A cover for the open end of a robot joint's cast housing, 150 mm across, that keeps out dust and splashes and comes off for service with no screws in sight. The housing's rim is cut at 19° to the square; the datum is the point where this plane crosses the axis. The bore is 145 mm with a 30° lead-in. A groove in it, 146.2 mm across and square to the axis, has its upper edge 31 mm below the datum and is 2.5 mm high. Plugs and leads near the axis rise 1 mm above the datum; the outer 10 mm of the bore is free, but for leads on the rim's high side that stay 25 mm below the rim. It is knocked now and then. 400 a year.

Snap arms and a seal in one thin shell suggest moulding, and ABS is tough enough for knocks. The crown is 2.8 mm thick, 3 along the axis, and the side about 5, drafted 0.6° outside and 1.2° inside. The crown follows the seam's slant, 18 above it, and clears the leads.

A 6 mm lip of 144.8 centres the cap. Its groove leaves 1.2 for a 1.5 mm O-ring, which is squeezed by a fifth. Two arms, 36 wide at the tip, stand where the seam is at mid-height, so both are equally long. Each barb bends in by 0.5 over some 27 mm. Counting the curved arm as 4.5 deep, the strain is 1.5 x 4.5 x 0.5/27² = 0.5 %. The barbs' 45° backs bear on the groove's edge and pull the seam shut. A notch of 8 x 1.2 at each arm takes a blade and stays outside the seal. Barbs and seal groove need slides in the mould.

CAD program (CadQuery, mm):

```python
"""Large cap."""

import math
import cadquery as cq

barrel = 150  # the housing's diameter
wall = 4
seam = 151  # height of the cap's seam on the axis, slant, height above the seam, edge radius
slant = 19
cap = 18
cap_r = 14
tab = 36  # width of the cap's two arms

mouth = barrel - wall - 1
catch = round(seam - barrel / 2 * math.tan(math.radians(slant)) - 5)

CAP_WALL, LIP_T, LIP_H, BARB, CATCH_W, TAB_TAPER, CAP_DRAFT, CORE_DRAFT = 3, 2.2, 6, 0.5, 2.5, 3, 0.6, 1.2
CAP_GLAND = (1.2, 2)
LIP_R = 0.3
HOOK_ROOT, HOOK_RAMP, HOOK_DROP = -0.15, 0.45, 1.1  # below the groove's edge: a barb's 45 degree back begins and ends, and its lead-in begins
PRY_NOTCH = (8, 1.2)  # in a cap's seam at each arm, for a blade


def round_piece(*points):
    """A round piece, from the (diameter, z) corners of its half section."""
    return (
        cq.Workplane("XZ")
        .polyline([(d / 2, z) for d, z in points])
        .close()
        .revolve(360, (0, 0, 0), (0, 1, 0))
    )


def slanted(z):
    """The plane of a cap's seam or crown, which rises toward the branch."""
    a = math.radians(slant)
    return cq.Plane(origin=(0, 0, z), xDir=(math.cos(a), 0, math.sin(a)), normal=(-math.sin(a), 0, math.cos(a)))


def above(z):
    """Everything above a slanted plane."""
    return cq.Workplane(slanted(z)).rect(4 * barrel, 4 * barrel).extrude(2 * barrel)


def cap_shape(d, crown, radius, draft):
    """A drafted drum under a slanted, round-edged crown."""
    low, high = catch - CATCH_W - 1, seam + barrel / 2
    drum = round_piece((0, low), (d, low), (d - 2 * (high - low) * math.tan(math.radians(draft)), high), (0, high))
    return drum.cut(above(crown)).edges("%ELLIPSE").fillet(radius)


def cap_dome():
    return cap_shape(barrel + 0.5, seam + cap, cap_r, CAP_DRAFT).intersect(above(seam))


def cap_room():
    """It stands a little off the axis, so that its draft leaves the slanted lip equally thick all round."""
    draft, rise = (math.tan(math.radians(angle)) for angle in (CORE_DRAFT, slant))
    d = mouth - 0.2 - 2 * LIP_T + 2 * (seam - LIP_H / 2 - catch + CATCH_W + 1) * draft
    shift = d / 2 * rise * draft
    return cap_shape(d, seam + cap - CAP_WALL, cap_r - CAP_WALL, CORE_DRAFT).translate((shift, 0, shift * rise))


def cap_skirt():
    """The lip that centres a cap and carries its O-ring, and the two arms whose barbs bear on the edge of the housing's groove and draw the seam shut."""
    lip, barb, top, tip = mouth - 0.2, mouth + 2 * BARB, seam + barrel / 2, catch - CATCH_W + 0.2
    narrow, wide = tab / 2, tab / 2 + (top - tip) * math.tan(math.radians(TAB_TAPER))
    arms = (
        cq.Workplane("XZ")
        .polyline([(-narrow, tip), (narrow, tip), (wide, top), (-wide, top)])
        .close()
        .extrude(barrel, both=True)
    )
    skirt = round_piece(
        (lip - 8, tip),
        (lip - 0.4, tip),
        (barb, catch - HOOK_DROP),
        (barb, catch - HOOK_RAMP),
        (lip, catch - HOOK_ROOT),
        (lip, top),
        (lip - 8, top),
    ).intersect(arms)
    drum = round_piece((0, tip), (lip, tip), (lip, top), (0, top))
    skirt = skirt.union(drum.intersect(above(seam - LIP_H))).cut(above(seam))

    inside = mouth - 2 * CAP_GLAND[0]
    gland = (
        round_piece((inside, tip), (barb, tip), (barb, top), (inside, top))
        .intersect(above(seam - (LIP_H + CAP_GLAND[1]) / 2))
        .cut(above(seam - (LIP_H - CAP_GLAND[1]) / 2))
    )
    return skirt.cut(gland)


body = cap_dome().union(cap_skirt()).cut(cap_room())

seam_plane = slanted(seam)
body = (
    body.edges("%ELLIPSE")
    .filter(lambda e: abs(e.normal().dot(seam_plane.zDir)) > 0.99999)
    .filter(lambda e: seam_plane.toLocalCoords(e.startPoint()).z < -1)
    .filter(lambda e: math.hypot(e.startPoint().x, e.startPoint().y) > mouth / 2 - LIP_T + 0.5)
    .fillet(LIP_R)  # the lip's outer edge, and the groove's
)

rise = PRY_NOTCH[0] / 2 * math.tan(math.radians(slant))
notches = (
    cq.Workplane("XZ")
    .polyline([
        (side * PRY_NOTCH[0] / 2, seam + side * rise + z)
        for side, z in ((-1, -1), (1, -1), (1, PRY_NOTCH[1]), (-1, PRY_NOTCH[1]))
    ])
    .close()
    .extrude(barrel, both=True)
    .cut(cq.Workplane("XY").circle((mouth - 0.2) / 2).extrude(2 * seam))
)

result = body.cut(notches)
```
